This is the inner metal of a rubber bush in the upper arm of a car's front suspension. An M10 class 10.9 bolt passes through it and clamps it with about 36 kN between two bracket cheeks, which lie 24 mm to one side of the arm eye's middle and 23 mm to the other. It must not turn or shorten: the arm swings by twisting the rubber bonded to its outside. Round the rubber is a steel shell with a 27 mm bore, and the rubber needs at least 4.5 mm of thickness all round. The arm brings about 3 kN across the bush in a hard stop. Two go into each assembly, 80,000 a year.

The clamp is the hard case, not the 3 kN from the arm. With a 27 mm shell and at least 4.5 mm of rubber, the sleeve can be 18 mm outside at most. I take 17 mm, which leaves 5 mm of rubber. The bore is 10.2 mm, close on the bolt so that the arm is located.

That leaves a wall of 3.4 mm and 145 mm² of steel. Under 36 kN it sees 248 MPa. Mild steel S235 would yield, so the sleeve is C45.

Its length is 47 mm, the full distance between the cheeks, so the bolt clamps steel and never the rubber. The shape is a plain cut length of tube, with nothing to turn but the ends. It is phosphated and primed so that the rubber bonds to it.

CAD program (CadQuery, mm):

```python
"""Bush sleeve."""

import cadquery as cq

# Bush
sleeve = 17
wall = 3.4
ends = (-24, 23)


def ring(r0, r1, z0, z1):
    return cq.Workplane("XY", origin=(0, 0, z0)).circle(r1).circle(r0).extrude(z1 - z0)


result = ring(sleeve / 2 - wall, sleeve / 2, *ends)
```
